- Outer housing of a benchtop blood-tube centrifuge, and the outer of two guards round its rotor. Sizes in mm, heights from the bench, x to the right.
- Bottom: hides the edge of a base disc 406 across, underside at 27.
- Top: rests on the inner bowl's flange at 215.5, with M4 screws at radius 189 on the four diagonals. A rubber ring grips its round mouth, 320 across.
- Front (x, height): 2.9 mm tapping screws at (0, 39.5), (0, 135); M3 at (0, 193); M5 at (0, 152). Nuts up to 8.1 across stand into the wall at (9.8, 183.6), (32, 173.3), (-32.7, 143.6), (-10.5, 133.3), (-9.5, 183.9). Harness opening: 26 across at (-24, 54).
- Earth stud, 4 mm: height 44, 14° left of front.
- Back: hinge, M4 at height 190, ±11° and ±22°; mains inlet 47 x 27.5 at height 52, flange 68 x 30.5 inside.
- A rotor fragment may carry 120 J.
- 3,000 a year.

The drum has to enclose the machine and back up the bowl against a 120 J fragment. I draw it from 1.52 mm DC01, so side and top are one piece with no seam to burst open. A blank about 690 mm across is some 1.7 times the 410 mm drum, which one draw can give. The outer corner radius is 12 mm, about seven thicknesses on the inside, so the sheet flows over it without tearing.

The side ends at height 26, 1 mm below the base's underside, and clears the disc by 0.5 mm all round. All holes are pierced after drawing, which would pull them out of shape. Five 11 mm openings give the nuts room. The inlet window is 49 x 28.5 mm, smaller than the inlet's flange, so the drum covers the flange's edges.

The lower rim is broken by 0.3 mm for hands, and white powder coat keeps the mild steel from rusting. The coat insulates, so the earth stud's hole, and a circle 10 mm across round it on the inside, must be masked: stud and ring terminal need bare steel, or a mains fault could leave the drum live. Whether drum and bowl together hold a fragment must be tested.

The model, in CadQuery:

```python
"""Drum."""

from math import asin, cos, degrees, radians, sin
import cadquery as cq

EDGE_BREAK = 0.3
CLEAR_M3 = 3.4
CLEAR_M4 = 4.5
CLEAR_M5 = 5.5
DRUM_R, DRUM_T, DRUM_CORNER, DRUM_Z0, DRUM_Z1, MOUTH_R = 205, 1.52, 12, 26, 217, 160
SPACER_D = 7
PILLAR_R = 189
INLET_W = 47
INLET_H = 27.5
INLET_Z = 52
STUD_HOLE = 4
DRUM_EARTH = (-104, 44)
STRIKER_Z0 = 188
HINGE_SCREW_ANGLES, HINGE_SCREW_Z = (68, 79, 101, 112), 190
PANEL_SCREWS = [(0, 39.5), (0, 135)]
HARNESS = (-24, 54)
HARNESS_WINDOW = 26
LOCK_Y = 152
LOCK_STUD = (0, 193)
OVERTRAVEL = 0.6
NUT_WINDOW = 11
LID_STOP = (-9.5, STRIKER_Z0 - OVERTRAVEL - SPACER_D / 2)
CRANK_W = 8
CRANK_END = 32
SWITCH_HOLES = [(-0.7, -3.4), (21.5, -13.7)]
PIP_OUT = 2.5
PIP_PRESSED = 1.5
LID_SWITCH, LOCK_SWITCH = (10.5, STRIKER_Z0 - PIP_OUT + PIP_PRESSED), (-CRANK_END, LOCK_Y - CRANK_W / 2 - PIP_OUT + PIP_PRESSED)


def polar(r, angle):
    return r * cos(radians(angle)), r * sin(radians(angle))


def circle_of(r, count, start=0):
    return [polar(r, start + k * 360 / count) for k in range(count)]


def radial(r, angle, z):
    """A place round the drum whose z axis points outward."""
    return cq.Plane(origin=(*polar(r, angle), z), normal=(*polar(1, angle), 0))


PILLARS = circle_of(PILLAR_R, 4, 45)
SWITCH_SCREWS = [(at[0] + x, at[1] + y) for at in (LID_SWITCH, LOCK_SWITCH) for x, y in SWITCH_HOLES]

BEHIND_PANEL = [*((at, CLEAR_M3) for at in [*PANEL_SCREWS, LOCK_STUD]), ((0, LOCK_Y), CLEAR_M5), (HARNESS, HARNESS_WINDOW), *((at, NUT_WINDOW) for at in [*SWITCH_SCREWS, LID_STOP])]
DRUM_HOLES = [  # angle, height, diameter
    *((degrees(asin(x / DRUM_R)) - 90, z, d) for (x, z), d in BEHIND_PANEL), (*DRUM_EARTH, STUD_HOLE), *((angle, HINGE_SCREW_Z, CLEAR_M4) for angle in HINGE_SCREW_ANGLES)]
DRUM_WINDOW = (INLET_W + 2, INLET_H + 1, 2)  # smaller than the inlet's flange

drum = (
    cq.Workplane("XZ")
    .moveTo(DRUM_R, DRUM_Z0)
    .lineTo(DRUM_R, DRUM_Z1 - DRUM_CORNER)
    .tangentArcPoint((DRUM_R - DRUM_CORNER, DRUM_Z1), relative=False)
    .lineTo(MOUTH_R, DRUM_Z1)
    .lineTo(MOUTH_R, DRUM_Z1 - DRUM_T)
    .lineTo(DRUM_R - DRUM_CORNER, DRUM_Z1 - DRUM_T)
    .tangentArcPoint((DRUM_R - DRUM_T, DRUM_Z1 - DRUM_CORNER), relative=False)
    .lineTo(DRUM_R - DRUM_T, DRUM_Z0)
    .close()
    .revolve(360, (0, 0, 0), (0, 1, 0))
    .faces("<Z").edges().chamfer(EDGE_BREAK)
)

drum = drum.cut(cq.Workplane("XY").pushPoints(PILLARS).circle(CLEAR_M4 / 2).extrude(DRUM_Z1 + 1))

for angle, z, d in DRUM_HOLES:
    drum = drum.cut(cq.Workplane(radial(DRUM_R, angle, z)).cylinder(10, d / 2))

window_w, window_h, window_r = DRUM_WINDOW
window = (
    cq.Workplane("XZ", origin=(0, DRUM_R, INLET_Z))
    .rect(window_w, window_h)
    .extrude(10, both=True)
    .edges("|Y").fillet(window_r)
)
drum = drum.cut(window)

result = drum
```
